The tilt of a laser marker's chuck head is locked by squeezing its journal in a split bearing. The upper half is wanted, 600 a year. Datum: the journal's axis.

- Journal 34.95 mm. The lock must hold 40 N m even when oily (friction 0.10).
- Lower half, 13 mm thick: at the front a pad 18 × 10 mm, centred 34 in front, with its top 1 above the axis. Elsewhere its top is 1 below.
- An M6 screw rises through the pad 31 in front, up to 11 above the axis, and holds the front down with 10 kN.
- A 4 mm pin stands 6 mm out of the pad, 39 in front. It should keep the two halves flush at the sides.
- The lower half has an M6 thread 54 behind the axis. An M6 × 20 screw there, tightened from above to 6 N m, gives 5 kN.
- The halves are bored separately, so the journal must be free to centre this one.
- Axial room: 13.4 mm between the head and a knob.

This half works as a lever. It is held at the front, pulled at the rear and presses the journal in between: 5 kN × 85 / 31 = 13.7 kN. With friction of 0.10 on both halves that holds 2 × 0.10 × 13.7 × 17.5 = 48 N m.

The lever must be stiff, so the metal above the bore is 27.5 mm deep and 13 thick. Taking the journal's force as a point load, the crown sees 270 N m over 1,640 mm³, or 165 MPa, about two thirds of the yield of 6061-T6. The part is milled from plate and bored.

A rear shoulder, 13 mm above the axis, takes the pinch screw's head in a counterbore. The front thread is 14 mm deep. The pin enters a slot 4.05 wide and 4.6 long, so the cap stays flush sideways but can shift 0.3 mm fore and aft to settle on the journal.

CAD program (CadQuery, mm):

```python
"""Clamp cap."""

import math

import cadquery as cq

EDGE = 0.5  # chamfer of outside edges, and lead-in of bores and shaft ends
RUNNING = 0.05  # play of a running fit, taken off the shaft
PITCH = {3: 0.5, 4: 0.7, 5: 0.8, 6: 1, 8: 1.25}  # ISO coarse threads
CLEARANCE = {3: 3.4, 6: 6.6}  # ISO 273 holes
COUNTERBORE_D = 10.5  # for an M6 cap screw
COUNTERBORE_DEPTH = 6.5
BASE_REAR = 62  # behind the pivot; the front edge lies one drum radius before it
DOWEL_D = 4  # the pin in the lower half's pad; keeps the halves flush at the sides
DRUM_R = 45
UPRIGHT_T = 13
SHOULDER_H = 13  # above the pivot
SHOULDER_R = 3.5
CLAMP_JOURNAL_D = 35  # behind the knob
SPLIT = 2
PINCH_AT = 54
HEEL_DOWEL_AT = -39
CAP_SLOT_L, CAP_SLOT_DEPTH = 4.6, 7  # takes that dowel, and lets the cap centre itself on the journal
FRONT_SCREW_AT = -31  # draws the cap onto the heel with 10 kN, and stays tight when the tilt is freed
FRONT_THREAD = 14


def drill_depth(size, thread):
    """A blind tapped hole is drilled three pitches past its thread."""
    return thread + 3 * PITCH[size]


def pivot_bore(d):
    """The bore through an upright, with a 45 degree lead-in at both ends."""
    r = d / 2
    return (
        cq.Workplane("XZ")
        .polyline([
            (0, 0),
            (r + EDGE, 0),
            (r, EDGE),
            (r, UPRIGHT_T - EDGE),
            (r + EDGE, UPRIGHT_T),
            (0, UPRIGHT_T),
        ])
        .close()
        .revolve(360, (0, 0), (0, 1))
    )


# the outline about the pivot, above the split; x points to the rear
low = SPLIT / 2
front = -math.sqrt(DRUM_R**2 - low**2)
# centre of the fillet between drum and shoulder
fillet_y = SHOULDER_H + SHOULDER_R
fillet_x = math.sqrt((DRUM_R + SHOULDER_R) ** 2 - fillet_y**2)
on_drum = DRUM_R / (DRUM_R + SHOULDER_R)

cap = (
    cq.Workplane("XY")
    .moveTo(front, low)
    .lineTo(BASE_REAR, low)
    .lineTo(BASE_REAR, SHOULDER_H)
    .lineTo(fillet_x, SHOULDER_H)
    .tangentArcPoint((fillet_x * on_drum, fillet_y * on_drum), relative=False)
    .threePointArc((0, DRUM_R), (front, low))
    .close()
    .extrude(UPRIGHT_T)
    .faces("|Z")
    .edges()
    .chamfer(EDGE)
    .cut(pivot_bore(CLAMP_JOURNAL_D))
)

# pinch screw, from the shoulder down
cap = (
    cap.copyWorkplane(cq.Workplane("ZX", origin=(0, SHOULDER_H, UPRIGHT_T / 2)))
    .pushPoints([(0, PINCH_AT)])
    .cboreHole(CLEARANCE[6], COUNTERBORE_D, COUNTERBORE_DEPTH)
)

# front screw and dowel slot, from the split up
cap = (
    cap.copyWorkplane(cq.Workplane("XZ", origin=(0, low, UPRIGHT_T / 2)))
    .pushPoints([(FRONT_SCREW_AT, 0)])
    .hole(6, FRONT_THREAD)
    .pushPoints([(FRONT_SCREW_AT, 0)])
    .hole(6 - PITCH[6], drill_depth(6, FRONT_THREAD))
    .pushPoints([(HEEL_DOWEL_AT, 0)])
    .slot2D(CAP_SLOT_L, DOWEL_D + RUNNING)
    .cutBlind(-CAP_SLOT_DEPTH)
)

result = cap
```
